We need the magnetic core for a 200/5 A metering transformer, class 0.5. Its 40-turn secondary must deliver 0.7 V at 50 Hz, and exciting it may take no more than about 2 of the 200 primary ampere-turns.

Tape and winding will add 1.7 mm to every face. Measured from the window's axis, the finished coil goes round an insulating tunnel whose corners reach a radius of 24.3 mm, and inside case walls 34.9 mm away. The case floors are 36.4 mm apart, and soft packing needs at least 1.5 mm at each end. The conductor is threaded through with one end free, so the core never has to open. Nickel alloys are beyond the budget at 100,000 a year.

Since the core never opens, it can be an uncut ring with no air gap to magnetise. I wind it from 0.27 mm grain-oriented silicon strip and spot weld the end. A stress-relief anneal follows, because winding strain raises the exciting current; then varnish.

The bore is 53 mm: less 1.7 a side, the coil clears the tunnel's corners by 0.5. The outside is 65 mm, which leaves 0.7 to the case walls. A width of 29 becomes 32.4 when wound and leaves 2 mm for packing at each end.

The steel section is 6 x 29 x 0.95 = 165 mm², so the flux density is 0.7 / (4.44 x 50 x 40 x 165 x 10⁻⁶) = 0.48 T, far below saturation. I expect about 1.5 ampere-turns of excitation, to be measured on annealed cores.

The part in build123d (millimetres):

```python
"""Ring core."""

from build123d import *

CORE_ID = 53
CORE_OD = 65
CORE_W = 29

with BuildPart() as core:
    Cylinder(CORE_OD / 2, CORE_W)
    Hole(CORE_ID / 2)

result = core.part
```
